The last housing of a servo motor closes over the encoder and carries its cable receptacle. Depths count backward from its joint with the encoder base; there are 50 mm of room.

The base is an octagon, 85 across flats and 99 across the faces that cut its corners, with a spigot 73 across and 4.5 long that has an O-ring. It offers M3 threads on radius 45.5, at 35° from the horizontal and every 90°. The heads of its own screws, 5.5 across and 3 high, stand on the joint on the same radius at 50° and every 90°. Both angles run anticlockwise as seen from the motor's shaft end.

Inside, a board 64 across ends at a depth of 13.1; plug and wire loops reach about 22. The receptacle points up at a depth of 18, with a flange 23.4 square, M2.5 screws 17.5 apart, a rear body 11 across, and its tip 9.4 above the flange's underside. That tip may stand 56 from the axis. Coolant spray; 20,000 a year.

This is a closed cup, which die casting in A380 makes in one shot, with walls of about 3 mm and a 2.5 mm end. At 31 mm deep it leaves 6 mm behind the wire loops.

Besides the receptacle's holes, only the sealing faces are machined: the 73 mm socket, the joint, and a flat for the receptacle. The flat lies 40.7 mm from the axis, which puts the receptacle's tip near 51 with a gasket under it.

The wall below the flat is only about 6 mm thick at the screws, while an M2.5 hole with its drill point needs 6.8. Two ribs inside thicken it to about 8 mm, so the threads stay blind and no water can follow them. They stop just outside the board's edge, so the cover slides over it.

The 5 mm flange is notched round the base's screw heads. The cover therefore sits flat on the joint, and comes off for service while the base stays put.

The part in CadQuery (millimetres):

```python
"""Encoder cover."""

import math
import cadquery as cq

STOCK = 0.4
DRAFT = 1
CORE_DRAFT = 2
LEAD = 0.5
PITCH = {2.5: 0.45, 3: 0.5, 4: 0.7, 5: 0.8}
CLEAR = {2.5: 2.9, 3: 3.4, 4: 4.5, 5: 5.3}
GASKET_SET = 0.8
FLANGE_CORNERS = 165
FRONT_L, FRAME_L, REAR_L, HOUSING_L, BOSS_L, BASE_T, COVER_L = 18, 63, 27.5, 29, 5.5, 7, 31
FRAME_AT = -FRONT_L
REAR_AT = FRAME_AT - FRAME_L
HOUSING_AT = REAR_AT - REAR_L
BACK_AT = HOUSING_AT - HOUSING_L
BASE_AT = BACK_AT - BOSS_L
COVER_AT = BASE_AT - BASE_T
END_AT = COVER_AT - COVER_L
SOCKET_L = 5
OCTAGON, OCTAGON_CORNERS = 85, 99  # across flats, across the cut corners
ENCODER_SPIGOT = 73
BASE_SCREW_R = 45.5
BASE_SCREW_ANGLE = 50
COVER_SCREW_ANGLE = 35
ENCODER_PLUG_AT, ENCODER_PLUG_TOP = END_AT + 13, 50.9  # receptacle CMV1-R10P
SMALL_FLANGE_T = 2.4
SMALL_HOLES = 17.5
SMALL_BARREL = 7
SMALL_HOLE = 11.5
SMALL_THREAD = 5.6
SMALL_RISE = SMALL_BARREL + SMALL_FLANGE_T + GASKET_SET
ENCODER_PAD = ENCODER_PLUG_TOP - SMALL_RISE
ENCODER_PAD_W = 24
COVER_D, COVER_FLANGE_T, COVER_WALL, COVER_EDGE_R, COVER_RIB_W, COVER_RIB_IN = 78, 5, 2.5, 1.5, 5.5, 32.6
COVER_NOTCH_W = 6.8


def tan(degrees):
    return math.tan(math.radians(degrees))


def polar(radius, degrees):
    return radius * math.cos(math.radians(degrees)), radius * math.sin(math.radians(degrees))


def circle_of(radius, first, count=4):
    return [polar(radius, first + 360 * k / count) for k in range(count)]


def square_of(pitch, x=0, y=0):
    return [(x + a * pitch / 2, y + b * pitch / 2) for a, b in ((1, 1), (-1, 1), (-1, -1), (1, -1))]


def turned(points, plane="XZ"):
    """Half a section, as (radius, height) corners, revolved about the plane's upright axis."""
    return cq.Workplane(plane).polyline(points).close().revolve(360, (0, 0, 0), (0, 1, 0))


def drilled_depth(d, thread):
    return round(thread + 1.5 * PITCH[d] + 0.1, 1)


def tapped_hole(d, thread):
    """A blind tapped hole from y = 0 down, with its drill's run-out and point."""
    core, deep = (d - PITCH[d]) / 2, drilled_depth(d, thread)
    return turned([(0, 0), (d / 2, 0), (d / 2, -thread), (core, -thread), (core, -deep), (0, -deep - core / tan(70))], "XY")


def octagon():
    half, cut = OCTAGON / 2, OCTAGON_CORNERS / math.sqrt(2) - OCTAGON / 2
    corners = [complex(x, y) * turn for turn in (1, 1j, -1, -1j) for x, y in ((half, cut), (cut, half))]
    points = [(c.real, c.imag) for c in corners]
    return cq.Sketch().polygon(points + points[:1]).vertices().fillet(2)


def notch(place, way, width, z):
    """A round-ended notch about a screw, open in the direction way."""
    dx, dy = polar(width, way)
    return cq.Workplane("XY", origin=(place[0] + dx, place[1] + dy, z)).slot2D(3 * width, width, way)


BASE_SCREWS, COVER_SCREWS = circle_of(BASE_SCREW_R, BASE_SCREW_ANGLE), circle_of(BASE_SCREW_R, COVER_SCREW_ANGLE)
ENCODER_PLUG = (0, ENCODER_PLUG_AT - COVER_AT)
REACH = FLANGE_CORNERS / 2 + 5  # a radius beyond every housing


def encoder_cover_casting():
    """z = 0 is the face against the encoder base; the die parts there."""
    r, room, floor = COVER_D / 2, ENCODER_SPIGOT / 2 - STOCK, COVER_WALL - COVER_L
    taper, pad = (COVER_L - COVER_FLANGE_T) * tan(DRAFT), ENCODER_PAD + STOCK + 0.5

    flange = cq.Workplane("XY", origin=(0, 0, STOCK)).placeSketch(octagon()).extrude(-COVER_FLANGE_T - STOCK, taper=DRAFT)
    body = (
        turned([(0, 0), (r, 0), (r, -COVER_FLANGE_T), (r - taper, -COVER_L), (0, -COVER_L)])
        .faces("<Z").edges().fillet(COVER_EDGE_R)
    )
    plug_pad = (
        cq.Workplane("XY", origin=(0, (COVER_RIB_IN + pad) / 2, -COVER_FLANGE_T))
        .rect(ENCODER_PAD_W + 2 * taper, pad - COVER_RIB_IN)
        .extrude(COVER_FLANGE_T - COVER_L, taper=DRAFT)
    )
    core = (
        turned([(0, STOCK), (room + 0.1, STOCK), (room - 0.7, floor), (0, floor)])
        .faces("<Z").edges().fillet(1.5)
    )
    casting = flange.union(body).union(plug_pad).cut(core)

    root = COVER_RIB_IN - 0.4
    rib = cq.Sketch().rect(COVER_RIB_W + 0.6, r - 1 - root).vertices("<Y").fillet(1.5)
    for x in (-SMALL_HOLES / 2, SMALL_HOLES / 2):  # ribs for the receptacle's screws
        casting = casting.union(
            cq.Workplane("XY", origin=(x, (root + r - 1) / 2, floor - 1))
            .placeSketch(rib)
            .extrude(0.5 - SOCKET_L - floor, taper=DRAFT)
        )
    for k, screw in enumerate(BASE_SCREWS):  # notches round the heads of the base's screws
        casting = casting.cut(
            notch(screw, 45 + 90 * k, COVER_NOTCH_W, -COVER_FLANGE_T).extrude(COVER_FLANGE_T + STOCK, taper=CORE_DRAFT)
        )
    screw_holes = (
        cq.Workplane("XY", origin=(0, 0, -COVER_FLANGE_T))
        .pushPoints(COVER_SCREWS)
        .circle(CLEAR[3] / 2 + 0.25)
        .extrude(COVER_FLANGE_T + STOCK, taper=1.5 * CORE_DRAFT)
    )
    return casting.cut(screw_holes)


COVER_SOCKET = [(ENCODER_SPIGOT / 2 + LEAD, 0), (ENCODER_SPIGOT / 2, -LEAD), (ENCODER_SPIGOT / 2, -SOCKET_L)]
COVER_PAD_FROM = -COVER_FLANGE_T - 0.5

cover = (
    encoder_cover_casting()
    .cut(turned([(0, 1), (REACH, 1), (REACH, 0), *COVER_SOCKET, (0, -SOCKET_L)]))
    .cut(
        cq.Workplane("XY", origin=(0, ENCODER_PAD, COVER_PAD_FROM - COVER_L))
        .box(COVER_D, 2, COVER_L, centered=(True, False, False))
    )
    .cut(
        cq.Workplane("XZ", origin=(0, ENCODER_PAD, 0))
        .pushPoints([ENCODER_PLUG])
        .circle(SMALL_HOLE / 2)
        .extrude(10)
    )
)
for x, z in square_of(SMALL_HOLES, *ENCODER_PLUG):
    cover = cover.cut(tapped_hole(2.5, SMALL_THREAD).translate((x, ENCODER_PAD, z)))

result = cover
```
